Fixed internal gear for both planetary stages of a robot joint, 2,000 a year. Zero is the seam between rear and front housings; plus is forward.
- Rear housing: bore 50 up to 0. The gear must slide in and out. Six radial M2 screws at -3.5, every 60° from 0°.
- Front housing: bore 50 from 0 to a shoulder at 3; permanent, true fit. Six axial M2 screws on a 46.6 circle, every 60° from 30°.
- Grease cup: bore 44, floor at -13.4, rim to -11.1, sealed on the gear's rear.
- Planets: three a stage, 40 teeth, module 0.4, 20°, centres 12 from the axis, at -12.6 to -9.6 and -4.3 to 2.7. Their teeth are thinned by 0.008; each mesh needs 0.020 backlash.
- Peak: 250 N a planet over 7 mm at the front stage; 17.5 N m in all.
- Light weight matters.

Planets of 8 mm pitch radius on 12 mm centres need a ring of 20 mm pitch radius: 100 teeth. One broached set runs the full 16.4 mm and serves both stages.

At 250 N over 7 mm the hollow flanks see about 550 MPa. Tempered 42CrMo4 stands that as supplied. The gear is turned from tube and broached with no heat afterwards, so it stays round. Both seats are then ground from the teeth. The ring's teeth are thinned by 0.012, which completes the 0.020.

The outside has two fits: 49.98 slides in the rear housing, and 50.02 is a press in the front one. Behind -6 it steps down to 43.92, which fits the grease cup, saves about 26 g and still leaves 1.46 mm behind the tooth roots. A 0.8 fillet eases the step.

The radial threads' holes are 3.3 deep and end 1.2 mm from the roots. The axial ones keep 1.8 mm to them.

The part in CadQuery (millimetres):

```python
"""Ring gear, with its rear end at z = 0 and plus forward: the brief's zero, the seam, is at z = 13.4.

Names that end in _Z are distances from the joint's rear face, where the seam is at 38.
"""

import math
import cadquery as cq

LEAD_IN = 0.3
SLIP = 0.04  # play of a pilot or a bonded seat, taken off the shaft
SEAM_Z = 38
RADIAL_M = 2
RADIAL_SCREWS = 6
RADIAL_Z = 34.5
FRONT_SCREWS, FRONT_ANGLE = 6, 30
FRONT_M = 2
FRONT_PCD = 46.6
MODULE = 0.4
PRESSURE_ANGLE = 20
SUN_TEETH = 20
PLANET_TEETH = 40
RING_THINNING = 0.012
PARTITION_Z = 23.9
PARTITION_T = 0.7
GEAR_SEAT_D = 50
GEAR_NECK_D = 44
GEAR_FILLET = 0.8
GEAR_FLANGE_Z = 32
GEAR_END_Z = 41
GEAR_PLAY, GEAR_PRESS = 0.02, 0.02  # the ring gear slides into the barrel, and is tight in the front ring
RADIAL_DRILL = 3.3
FRONT_DRILL = 5.2
RING_TEETH = SUN_TEETH + 2 * PLANET_TEETH
RING_TIP_D = MODULE * (RING_TEETH - 2)
GEAR_Z = PARTITION_Z + PARTITION_T


def polar(r, angle):
    return r * math.cos(math.radians(angle)), r * math.sin(math.radians(angle))


def spaced(count, start=0):
    return [start + 360 * k / count for k in range(count)]


def circle_of(pcd, angles):
    return [polar(pcd / 2, a) for a in angles]


FRONT_XY = circle_of(FRONT_PCD, spaced(FRONT_SCREWS, FRONT_ANGLE))


def contour(*corners, origin=0):
    """The half section of a turned piece as (radius, z), from corners (diameter, z) or (diameter, z, chamfer)."""
    at = [cq.Vector(c[0] / 2, c[1] - origin, 0) for c in corners]
    points = []
    for k, corner in enumerate(corners):
        ways = [(at[n % len(at)] - at[k]).normalized() * corner[2] for n in (k - 1, k + 1)] if len(corner) > 2 else [cq.Vector()]
        points += [(round((at[k] + way).x, 4), round((at[k] + way).y, 4)) for way in ways]
    return points


def flank(teeth, root, tip, thinning, steps=2):
    """Points (radius, degrees from the tooth's middle) up one involute flank."""
    pitch, alpha = MODULE * teeth / 2, math.radians(PRESSURE_ANGLE)
    base = pitch * math.cos(alpha)
    at_base = (math.pi * MODULE / 2 - thinning) / (2 * pitch) + math.tan(alpha) - alpha
    low, high = (math.sqrt((r / base) ** 2 - 1) for r in (root, tip))
    rolls = [low + (high - low) * k / steps for k in range(steps + 1)]
    return [(base * math.hypot(1, t), math.degrees(at_base - t + math.atan(t))) for t in rolls]


def toothed(teeth, root, tip, thinning, turn=0):
    """The outline of an involute wheel with a tooth at the angle turn."""
    (r0, a0), (r1, a1), (r2, a2) = flank(teeth, root, tip, thinning)
    wheel = cq.Workplane("XY").moveTo(*polar(r0, turn - a0))
    for a in spaced(teeth, turn):
        wheel = (
            wheel.threePointArc(polar(r1, a - a1), polar(r2, a - a2))
            .threePointArc(polar(tip, a), polar(r2, a + a2))
            .threePointArc(polar(r1, a + a1), polar(r0, a + a0))
            .threePointArc(polar(root, a + 180 / teeth), polar(r0, a + 360 / teeth - a0))
        )
    return wheel.close()


RING_SPACES = (RING_TEETH, RING_TIP_D / 2 - 0.05, MODULE * (RING_TEETH / 2 + 1.25), -RING_THINNING, 180 / RING_TEETH)

RING_GEAR = contour(
    (GEAR_NECK_D - 2 * SLIP, GEAR_Z, LEAD_IN), (GEAR_NECK_D - 2 * SLIP, GEAR_FLANGE_Z), (GEAR_SEAT_D - GEAR_PLAY, GEAR_FLANGE_Z, LEAD_IN),
    (GEAR_SEAT_D - GEAR_PLAY, SEAM_Z), (GEAR_SEAT_D + GEAR_PRESS, SEAM_Z + LEAD_IN), (GEAR_SEAT_D + GEAR_PRESS, GEAR_END_Z, LEAD_IN),
    (RING_TIP_D, GEAR_END_Z), (RING_TIP_D, GEAR_Z, LEAD_IN), origin=GEAR_Z)

length = GEAR_END_Z - GEAR_Z

# shared by both stages
ring = (
    cq.Workplane("XZ")
    .polyline(RING_GEAR)
    .close()
    .revolve(360, (0, 0, 0), (0, 1, 0))
    .edges("%CIRCLE")
    .filter(lambda e: abs(e.Center().z - (GEAR_FLANGE_Z - GEAR_Z)) < 0.01 and e.radius() < GEAR_NECK_D / 2)
    .fillet(GEAR_FILLET)
)

front_holes = cq.Workplane("XY", origin=(0, 0, length)).pushPoints(FRONT_XY).circle(FRONT_M / 2).extrude(-FRONT_DRILL)
ring = ring.cut(front_holes)

radial_hole = (
    cq.Workplane("YZ", origin=(GEAR_SEAT_D / 2, 0, RADIAL_Z - GEAR_Z))
    .circle(RADIAL_M / 2)
    .extrude(-RADIAL_DRILL)
)
for angle in spaced(RADIAL_SCREWS):
    ring = ring.cut(radial_hole.rotate((0, 0, 0), (0, 0, 1), angle))

result = ring.cut(toothed(*RING_SPACES).extrude(length))
```
